Design the plate that closes a robot's octagonal base, 336 mm across flats with corners cut by 47, and ties its two uprights together. Forty a year, for a cleanroom. Places are x, y from the column's axis.

- A column of 146 mm slides through. Air is drawn in round it, so the gap should be about 1 mm.
- M5 threads in the uprights and their ribs: x = 0, ±50, ±100 at y = ±158.8, and (±100, ±120). The front upright has 5 mm dowels at (±75, −158.8), standing up 8 mm. The rear one may stand 0.5 mm off.
- Covers of 1.2 mm sheet form the outline and end 3.7 mm above the uprights.
- The ball screw's upper bearing hangs below, by four M4 screws on a 33 mm square about (−116, 0).
- At full height a motor, 60 × 70 mm, centred on (113, 47) and turned 25°, stops 10 mm below. It may overrun by 15 mm, while two buffers press upward with 900 N each, at (−40, −117) and (40, 117).

The motor decides the section. In an overrun it rises 5 mm past the uprights' tops, so a pocket 8 mm deep is milled over it. In a plate of 15 mm this leaves a roof of 7 mm. The pocket is 72 × 80 mm, because the motor also slides to tension its belt.

The lowest 4 mm of the plate are 1.2 mm smaller all round. The covers wrap round this step and end under the 11 mm rim, which hides their edges.

The bore is 148 mm over the lower 9 mm, which gives the 1 mm air gap, and 151 mm above.

Fourteen counterbored holes take the M5 screws. The seven at the rear are 6 mm wide, so that the rear upright can stay where the carriage has set it. In front, one dowel enters a 5 mm hole and the other a slot of 7 × 5.02 mm. The slot lets their distance vary, yet holds the plate square.

At forty a year, milling from 6061 plate needs no special tooling.

The part in build123d (millimetres):

```python
"""Top plate."""

from collections import namedtuple
from math import pi, sqrt
from build123d import *

UP, DOWN = (0, 0, 1), (0, 0, -1)
BOTH = (-1, 1)
HALVES = (0, 180)
STANDING = (Align.CENTER, Align.CENTER, Align.MIN)
HANGING = (Align.CENTER, Align.CENTER, Align.MAX)
Metric = namedtuple("Metric", "pitch clear head sink key")
METRIC = {2: Metric(0.4, 2.4, 3.8, 4.2, 1.5), 2.5: Metric(0.45, 2.9, 4.5, 5, 2), 3: Metric(0.5, 3.4, 5.5, 6, 2.5),
          4: Metric(0.7, 4.5, 7, 8, 3), 5: Metric(0.8, 5.5, 8.5, 9.5, 4), 6: Metric(1, 6.6, 10, 11, 5),
          8: Metric(1.25, 9, 13, 14.5, 6)}
EDGE = 0.6
BASE_W = 336
BASE_CUT = 47
COVER_T = 1.2
INSIDE = BASE_W / 2 - COVER_T
TOP_T, TOP_RIM, TOP_BORE = 15, 11, 151
THROAT_D, THROAT_H = 148, 9  # narrows the gap round the column
UPRIGHT_T = 16
ROW_XS, ROW_Y = (-100, -50, 0, 50, 100), INSIDE - UPRIGHT_T / 2
DOWEL_X, DOWEL_D, DOWEL_LEN, FLOAT_HOLE = 75, 5, 16, 6
DOWEL_SEAT = DOWEL_LEN / 2 + 1
DOWEL_SLOT, DOWEL_SLOT_PLAY = 2, 0.02  # along and across the slot for the second dowel of each pair
RIB_X = 100
RIB_SCREW_Y = 120
SOCKET_BOX = (10, 24, 14)
Stage = namedtuple("Stage", "pitch length small large")
SHOULDER_STAGE = Stage(5, 465, 40, 48)


def pitch_r(pitch, teeth):
    return teeth * pitch / (2 * pi)


def span(stage):
    """The centre distance at which a belt is taut."""
    free = stage.length - stage.pitch * (stage.small + stage.large) / 2
    return round((free + sqrt(free ** 2 - 8 * pitch_r(stage.pitch, stage.large - stage.small) ** 2)) / 4, 2)


SCREW_X = -116
RETAINER_HOLES = (33, 33)
MOTOR_BEARING = 25
MOTOR_RELIEF = (72, 80, 8)  # under the top plate, over the shoulder motor and its sockets
POCKET_R = 11
SINK = {"foot": 8, "top": 5.5, "rib": 6, "housing": 20, "gusset": 7, "cheek": 6.5, "block": 3, "flange": 6, "column": 5.5, "cap": 5, "hub": 4,
        "tool plate": 6, "hanger": 4, "extension": 4.5, "jaw": 3, "finger": 2.5, "pad": 2.5, "elbow stop": 6.5}
LUG = Rot(Z=MOTOR_BEARING) * Pos(span(SHOULDER_STAGE), 0)


def spots(points, way=UP):
    return [Plane(p, z_dir=way).location for p in points]


def four(pitches, z=0, way=UP, at=(0, 0)):
    return spots([(at[0] + i * pitches[0] / 2, at[1] + j * pitches[1] / 2, z) for i in BOTH for j in BOTH], way)


def within(frames, places):
    return [f * p for f in (frames if isinstance(frames, list) else [frames]) for p in places]


def frame_holes(z, way):
    """Those of the front upright and its ribs, then those of the rear one."""
    front = [(x, -ROW_Y, z) for x in ROW_XS] + [(s * RIB_X, -RIB_SCREW_Y, z) for s in BOTH]
    return within([Rot(Z=a) for a in HALVES], spots(front, way))


def floating_holes(z, way):
    return [place for place in frame_holes(z, way) if place.position.Y > 0]


def frame_dowels(z, way):
    return spots([(s * DOWEL_X, -ROW_Y, z) for s in BOTH], way)


def disc(d, z0, z1, mode=Mode.ADD, x=0, y=0):
    with Locations((x, y, min(z0, z1))):
        Cylinder(d / 2, abs(z1 - z0), align=STANDING, mode=mode)


def bore(d, z0, z1, x=0, y=0):
    disc(d, z0, z1, Mode.SUBTRACT, x, y)


def layer(sketch, z0, z1, mode=Mode.ADD):
    extrude(Pos(0, 0, z0) * sketch, amount=z1 - z0, dir=UP, mode=mode)


def pocket(sketch, z0, z1):
    layer(sketch, z0, z1, Mode.SUBTRACT)


def drill(places, d, depth):
    with Locations(*places):
        Cylinder(d / 2, depth, align=HANGING, mode=Mode.SUBTRACT)


def tap(places, m, depth, blind=True):
    drill(places, m, depth)
    if blind:
        drill(places, m - METRIC[m].pitch, depth + 3 * METRIC[m].pitch)


def clear(places, m, depth, counterbore=0):
    drill(places, METRIC[m].clear, depth)
    if counterbore:
        drill(places, METRIC[m].sink, counterbore)


def dowel_seats(places, d=DOWEL_D, depth=DOWEL_SEAT):
    """A hole for the first dowel of a pair, and for the second a slot that points at it, so that their distance may stray."""
    hole, slot = places
    drill([hole], d, depth)
    mouth = Plane(slot.position, x_dir=hole.position - slot.position, z_dir=slot.z_axis.direction)
    extrude(mouth * round_ended(d + DOWEL_SLOT, d + DOWEL_SLOT_PLAY), amount=depth, dir=-mouth.z_dir, mode=Mode.SUBTRACT)


def rim_at(part, z):
    """The outer edges of the largest level face at that height."""
    level = [f for f in part.faces().filter_by(Plane.XY) if abs(f.center().Z - z) < 1e-4]
    return max(level, key=lambda f: f.outer_wire().length).outer_wire().edges()


def oblong(length, width, r, x=0, y=0):
    with BuildSketch() as s:
        with Locations((x, y)):
            RectangleRounded(length, width, r)
    return s.sketch


def octagon(inset=0, r=0):
    with BuildSketch() as s:
        Rectangle(BASE_W - 2 * inset, BASE_W - 2 * inset)
        chamfer(s.vertices(), BASE_CUT - inset * (2 - sqrt(2)))
        if r:
            fillet(s.vertices(), r)
    return s.sketch


def round_ended(length, width, x=0):
    with BuildSketch() as s:
        with Locations((x, 0)):
            SlotOverall(length, width)
    return s.sketch


with BuildPart() as p:
    layer(octagon(), TOP_T - TOP_RIM, TOP_T)
    chamfer(rim_at(p, TOP_T - TOP_RIM), EDGE / 2)
    layer(octagon(COVER_T, 3), 0, TOP_T - TOP_RIM)
    bore(TOP_BORE, THROAT_H, TOP_T)
    bore(THROAT_D, 0, TOP_T)
    chamfer(p.edges().group_by(Axis.Z)[-1], EDGE)
    clear(frame_holes(TOP_T, UP), 5, TOP_T, SINK["top"])
    drill(floating_holes(TOP_T, UP), FLOAT_HOLE, TOP_T)
    dowel_seats(frame_dowels(0, DOWN))
    tap(four(RETAINER_HOLES, 0, DOWN, (SCREW_X, 0)), 4, 9)  # for the ball screw's upper bearing
    pocket(LUG * oblong(*MOTOR_RELIEF[:2], POCKET_R, 0, -SOCKET_BOX[0] / 2), 0, MOTOR_RELIEF[2])

result = p.part
```
